The outer ends of a robot track's beams are open tube and need closing, to keep out chips, rags and fingers. The tube is steel, 146 mm square outside, with a 7.9 mm wall and outside corners of about 16 mm radius. Its end is sawn square.

Nothing mates with the closure except that end face, and it must not stand out beyond the tube's sides. It carries no load beyond a kick or a broom. Air must still pass through it, so that damp does not sit in the tube. The bed is painted after it is put together. Each track has four such ends and we build 200 tracks a year, which makes 800.

With no real load, a laser-cut plate of 3.04 mm S235 is enough, and it welds to the tube without trouble.

I make it 140 mm square, 3 mm inside the tube's outline all round, with 13 mm corners that follow the tube's. That leaves a ledge on the end face for a fillet weld, which stays within the tube's sides. The plate still overlaps the 7.9 mm wall by about 5 mm, so it cannot drop in and needs no fixture to locate it.

Two 7 mm holes, 40 mm above and below the middle, let air through. They are cut in the same pass as the outline.

The model, in OpenSCAD:

```openscad
// Beam cap.

$fn = 96;

BEAM = 146.05;
BEAM_CORNER = 16;
CAP_THICK = 3.04;
CAP_VENTS = [[0, -40], [0, 40]];
CAP_INSET = 3;
VENT_D = 7;

module rounded_square(size, radius) {
    offset(r = radius)
        square(size - 2 * radius, center = true);
}

rotate([-90, 0, 0])
    linear_extrude(height = CAP_THICK)
        difference() {
            rounded_square(BEAM - 2 * CAP_INSET, BEAM_CORNER - CAP_INSET);
            for (spot = CAP_VENTS)
                translate(spot)
                    circle(d = VENT_D);
        }
```
